A flooded robotic fish needs lift low down behind its motor, in the space between its frame members. We ask for at least 120 g of net lift in fresh water from this piece.

x runs forward from the tail root, z up from the centre line. The lower rail's top is at z = -64. The bulkhead's front face is at x = 13. Above, a sloping brace closes the space: its underside runs straight from (14, 45.3) to (92, 3.8). Ahead stands a round motor housing of 20 mm radius about (144, -8). Rail and brace are 20 mm thick, centred on the middle plane.

Two more floats will be glued to this one, one on each side, and must lie flat across it. It stays under water for hours and must not soak it up. Ten a year.

Closed-cell foam of 50 kg/m³ takes up hardly any water, and a laser cuts it from 20 mm sheet. That is the thickness of rail and brace, so both faces end flush with them and the side floats glue on flat.

The outline is a four-sided slab. Its base lies on the rail and its top follows the brace, so it cannot move up or down. At the rear it leaves 1 mm to the bulkhead. The front edge leans back from x = 104 at the base to 92 at the top, and stays 29 mm clear of the motor's housing.

That makes 73 cm² × 2 cm = 146 cm³. Less the foam's own weight, the lift is 146 × 0.95 = 139 g, against the 120 g asked. It has no holes or pockets; the glued neighbours hold it.

The part in CadQuery (millimetres):

```python
"""Core float, drawn lying on its side: X is the brief's x and Y its z. Z runs through the thickness from one face, so the fish's middle plane is at Z = 10."""

import math
import cadquery as cq

PROFILE = 20
FACE = PROFILE / 2
RAIL_Z = 74
RAIL_START = 13
RAIL_INNER = RAIL_Z - FACE
CRANK_AT = (144, -8)
BRACE_W = 28
BRACE_SLOPE = 28
FLOAT_REAR = RAIL_START + 1
CORE_FRONT = (104, 92)


def sin(degrees):
    return math.sin(math.radians(degrees))


def cos(degrees):
    return math.cos(math.radians(degrees))


def core_float_outline():
    under_brace = lambda x: CRANK_AT[1] + (CRANK_AT[0] - x) * sin(BRACE_SLOPE) / cos(BRACE_SLOPE) - BRACE_W / 2 / cos(BRACE_SLOPE)
    return [
        (FLOAT_REAR, -RAIL_INNER),
        (CORE_FRONT[0], -RAIL_INNER),
        (CORE_FRONT[1], under_brace(CORE_FRONT[1])),
        (FLOAT_REAR, under_brace(FLOAT_REAR)),
    ]


thickness = PROFILE

result = cq.Workplane("XY").polyline(core_float_outline()).close().extrude(thickness)
```
